In a switch drive, each hand shaft carries a crank that loads a spring, then throws a rack.

Datum: shaft axis; angles anticlockwise from the right, crank at rest. It turns 120° clockwise.

- Shaft 24 mm; axial room 11.4 mm.
- Pressed pins: 12 mm at radius 32, -20.5° (spring, 1.76 kN); 10 mm at radius 54.5, 240° (rack, 1.2 kN); 10 mm at radius 25, 240°.
- A fixed 16 mm pillar at radius 30, 49° ends the travel both ways.
- A follower stud of 10 mm is held with its centre at radius 56, 292°, until 75° of turn, then drops to radius 51, 285°, by 95°.
- After the full turn only, a 12 mm bolt slides in from radius 47 to 32, at 210° on the crank.
- The same part also serves turned over.
- 800 a year.

Stop, cam, lock and three pins all lie in one plane, so one flat plate can do everything. I cut it by laser from 10 mm S355, which fits the 11.4 mm of room and welds to the shaft. Being flat, it works either way up.

- The body is a disc of 46 mm radius. With the stud's 5 mm that gives the low position, 51; a lobe of 51 mm radius gives 56.
- A curved slot, 17.1 mm wide, runs round the pillar. Its ends meet the pillar after exactly 120°, and 7.5 mm of metal remains outside it.
- A notch at 210°, 13 mm wide and down to radius 30, takes the bolt with 2 mm to spare. Elsewhere in the travel the rim keeps the bolt out.
- A 20 mm wide arm carries the rack pin beyond the disc.

The pin seats are reamed to 9.97 and 11.97 mm for a press fit.

The part in CadQuery (millimetres):

```python
"""Toggle crank. Also serves turned over. The slot ends its travel on a pillar; the notch takes the 12 mm bolt; the lobe holds the follower stud out."""

import math
import cadquery as cq


def polar(radius, angle, centre=(0, 0)):
    return centre[0] + radius * math.cos(math.radians(angle)), centre[1] + radius * math.sin(math.radians(angle))


SHAFT_TURN = 120
SHAFT_BODY = 24
TOGGLE_D = 92
TOGGLE_T = 10
PIN_SEATS = 9.97, 11.97  # reamed under size for the dowel pins
RACK_ARM, LOCK_ARM, SPRING_ARM, STOP_ARM = (54.5, 180 + SHAFT_TURN / 2), (25, 180 + SHAFT_TURN / 2), (32, -20.5), (30, 49)  # radius, angle; crank at rest
LOBE, LOBE_ANGLES = 51, (245, 367, 380)  # radius; start, end, foot of the ramp
INTERLOCK_D = 12
INTERLOCK_RISE = 15
PILLAR_D = 16


def arc_slot(plane, radius, angles, wide):
    start, end = angles
    middle = (start + end) / 2
    inner, outer = radius - wide / 2, radius + wide / 2
    return (
        plane.moveTo(*polar(outer, start))
        .threePointArc(polar(outer, middle), polar(outer, end))
        .threePointArc(polar(wide / 2, end + 90, polar(radius, end)), polar(inner, end))
        .threePointArc(polar(inner, middle), polar(inner, start))
        .threePointArc(polar(wide / 2, start - 90, polar(radius, start)), polar(outer, start))
        .close()
    )


notch = 90 + SHAFT_TURN
side = cq.Workplane("XZ", origin=(0, TOGGLE_T / 2, 0))

disc = side.circle(TOGGLE_D / 2).extrude(TOGGLE_T)

start, end, foot = LOBE_ANGLES
lobe = (
    side.moveTo(*polar(LOBE, start))
    .threePointArc(polar(LOBE, (start + end) / 2), polar(LOBE, end))
    .lineTo(*polar(TOGGLE_D / 2 - 0.5, foot))
    .lineTo(0, 0)
    .close()
    .extrude(TOGGLE_T)
)

rack_arm = (
    side.pushPoints([polar(RACK_ARM[0] / 2, RACK_ARM[1])])
    .slot2D(RACK_ARM[0] + 20, 20, RACK_ARM[1])
    .extrude(TOGGLE_T)
)

stop_slot = arc_slot(
    side, STOP_ARM[0], (STOP_ARM[1] + 1, STOP_ARM[1] + SHAFT_TURN - 1), PILLAR_D + 1.1
).extrude(TOGGLE_T)

interlock_notch = (
    side.transformed(offset=(*polar(TOGGLE_D / 2, notch), 0), rotate=(0, 0, notch))
    .rect(2 * INTERLOCK_RISE + 2, INTERLOCK_D + 1)
    .extrude(TOGGLE_T)
    .edges("|Y")
    .fillet(1)
)

result = (
    disc.union(lobe)
    .union(rack_arm)
    .cut(stop_slot)
    .cut(interlock_notch)
    .cut(side.circle(SHAFT_BODY / 2).extrude(TOGGLE_T))
)
for d, place in ((PIN_SEATS[0], RACK_ARM), (PIN_SEATS[0], LOCK_ARM), (PIN_SEATS[1], SPRING_ARM)):
    result = result.cut(side.pushPoints([polar(*place)]).circle(d / 2).extrude(TOGGLE_T))
```
